In a 4.3-10 jack this part carries the outer conductor's current to the plug, at up to 50 W and 4200 MHz. Measured from the jack's front face, the body is bored 15.2 mm wide to about 11.4 mm deep, then 14.5 mm from 12 to 20 mm. A loose insulating disc fills 16 to 20 mm and must be kept there. The plug's tubular conductor, with a 12 mm bore, slides over this contact and has to be gripped all round, then released undamaged each time. The centre conductor inside is 4.35 mm across, and the line between them must be 50 ohm in air. Nickel and loose joints would cause intermodulation. Antennas take 40,000 a year.

Fifty ohm in air round a 4.35 mm conductor needs a bore of 10 mm: 60 ln(10/4.35) = 50.

The grip comes from eight fingers, made by four saw cuts 0.4 mm wide and 8.3 mm long. Their tips measure 12.15 mm, so a 12 mm plug presses each one in by 0.075 mm. With a 0.6 mm wall, curved into a section 0.9 mm deep, and about 6.9 mm from tip to root, that bends them to about 260 MPa, roughly half the yield of spring-hard phosphor bronze. They spring back. A ramp 0.9 mm long leads the plug on.

The rear collar is 14.56 mm across and pressed into the 14.5 mm bore from 12 to 16 mm. That makes a tight electrical joint, and its end face keeps the insulating disc in place.

The part is turned from bar, slit and silver-plated, with no nickel beneath.

The part in FreeCAD (millimetres):

```python
"""Outer contact."""

import FreeCAD as App
import Part
from FreeCAD import Vector

PRESS = 0.06
THREAD_D = 20
JACK_DEPTH = 12
OUTER_D = 10
CONTACT_Z = (3.2, 16)
FINGER_D = 11.2
TIP_D = 12.15
SLIT = 0.4
SLIT_L = 8.3
CONTACT_SLITS = 4
INSULATOR_D = 14.5
COLLAR_R = (INSULATOR_D + PRESS) / 2
CONTACT_OUT = [(FINGER_D / 2, CONTACT_Z[0]), (TIP_D / 2, CONTACT_Z[0] + 0.9), (TIP_D / 2, CONTACT_Z[0] + 1.4), (FINGER_D / 2, CONTACT_Z[0] + 2.3),
               (FINGER_D / 2, JACK_DEPTH), (COLLAR_R, JACK_DEPTH), (COLLAR_R, CONTACT_Z[1])]
CONTACT_IN = [(OUTER_D / 2, z) for z in CONTACT_Z]


def turned(outside, bore):
    """A half section revolved about z."""
    points = [Vector(r, 0, z) for r, z in outside + bore[::-1]]
    section = Part.Face(Part.makePolygon(points + points[:1]))
    return section.revolve(Vector(0, 0, 0), Vector(0, 0, 1), 360)


fingers = turned(CONTACT_OUT, CONTACT_IN)
front = CONTACT_Z[0]
cuts = CONTACT_SLITS

slit = Part.makeBox(THREAD_D, SLIT, SLIT_L, Vector(-THREAD_D / 2, -SLIT / 2, front))
for i in range(cuts):
    fingers = fingers.cut(slit.rotated(Vector(0, 0, 0), Vector(0, 0, 1), 180 * i / cuts))

result = fingers
Part.show(result)
```
